In a wafer grinder, a splash wall parts the wet room from the feed drive, but its window, 304 mm wide and open to the wall's top edge, leaves the feed motor exposed to spray, and this shield closes it there. Taking the wall's front face, its top edge and the window's middle as datums, the motor's bracket stands out 14 mm, 239 to 251 mm down; an apron on the moving slide passes 32.5 mm in front, and its top edge never sinks lower than 222 mm down; strips on the wall stand 179 mm to either side. Just inside these strips, 173.5 to 175 mm from the middle, the sides of the moving head's cover pass 5 mm in front of the wall, and rise to 132 mm down. Eight cables and hoses to the moving head cross about 60 mm down, between 45 and 129 mm to the rear side of the middle, and shift with the head; the yearly need is 40.

The bracket stands out from the wall, so a flat plate can't close the window. A hat section can: its crown stands 26.75 mm off the wall, 11 mm clear of the bracket inside and nearly 6 mm behind the passing apron.

The shield is 242 mm high, flush with the wall's top edge. At the slide's lowest position the apron still overlaps it by 20 mm, so from the front no gap appears between them at any height.

Its two flanges lie on the wall beside the window and take four M5 screws. Over them it is 356 mm wide, which just fits between the strips. The sides of the head's cover pass 3.5 mm in front of the flanges, so the screws have button heads, 2.75 mm high, and no washers under them.

The cables pass through a slot in the crown, 104 mm wide and 127 mm deep, with 9 mm or more to spare at the sides. It is open at the top, so plugged cables are laid in and needn't be threaded through.

Four folds in 1.5 mm stainless 304 give the section its stiffness without welding; it is powder coated.

CAD program (FreeCAD, mm):

```python
"""Motor shield.

x = 0 is the window's middle, and x runs to the machine's front side.
y = 0 lies 945 mm under the wall's top edge, SPLASH_Z over the floor, and y runs up.
z = 0 is the wall's back face, 2 mm behind its front face, and z runs out to the wet room.
"""

import FreeCAD as App
import Part
from FreeCAD import Vector

SHEET, THIN = 2, 1.5  # walls; doors, panels and covers. The inside bend radius is one thickness
SPLASH_Z = 962
SPLASH_H = 945
SHIELD_Z, SHIELD, SHIELD_FLANGE, SHIELD_SLOT = 1665, (312, 28), 22, (-88, 104, 1780)  # it closes the window before the feed motor; the cables' loop passes its slot
SHIELD_SCREWS = [(x, z - SPLASH_Z) for x in (-168, 168) for z in (1690, 1880)]
CLEAR = {3: 3.4, 4: 4.5, 5: 5.5, 6: 6.6, 8: 9, 10: 11, 12: 13.5, 16: 17.5}  # ISO 273


def edges_at(shape, corners, y):
    """Edges along y, with their middle at y, through the section's corners on both sides."""
    middles = [Vector(side * x, y, z) for x, z in corners for side in (-1, 1)]
    return [e for e in shape.Edges if any((e.CenterOfMass - m).Length < 1e-3 for m in middles)]


t, (wide, deep), (slot_x, slot_w, slot_z) = THIN, SHIELD, SHIELD_SLOT
length = SPLASH_Z + SPLASH_H - SHIELD_Z
outer, inner, end = wide / 2 + t / 2, wide / 2 - t / 2, wide / 2 + SHIELD_FLANGE
top = deep + t / 2

# Folded section, drawn with sharp corners
half = [(outer, top), (outer, SHEET + t), (end, SHEET + t), (end, SHEET), (inner, SHEET), (inner, top - t)]
points = [Vector(x, SPLASH_H, z) for x, z in half + [(-x, z) for x, z in half[::-1]]]
section = Part.Face(Part.makePolygon(points + points[:1]))
shield = section.extrude(Vector(0, -length, 0))

# Bends: one thickness inside, two outside
middle = SPLASH_H - length / 2
shield = shield.makeFillet(2 * t, edges_at(shield, [half[0], half[4]], middle))
shield = shield.makeFillet(t, edges_at(shield, [half[1], half[5]], middle))

# Slot for the cables, open at the upper end
slot_l = SPLASH_Z + SPLASH_H - slot_z
slot = Part.makeBox(slot_w, 2 * slot_l, 2 * t, Vector(slot_x - slot_w / 2, SPLASH_H - slot_l, deep - t))
slot = slot.makeFillet(10, [e for e in slot.Edges if e.BoundBox.ZLength > t])

# Screw holes through the flanges
holes = [Part.makeCylinder(CLEAR[5] / 2, 3 * t, Vector(x, y, SHEET - t)) for x, y in SHIELD_SCREWS]

result = shield.cut([slot] + holes)
Part.show(result)
```
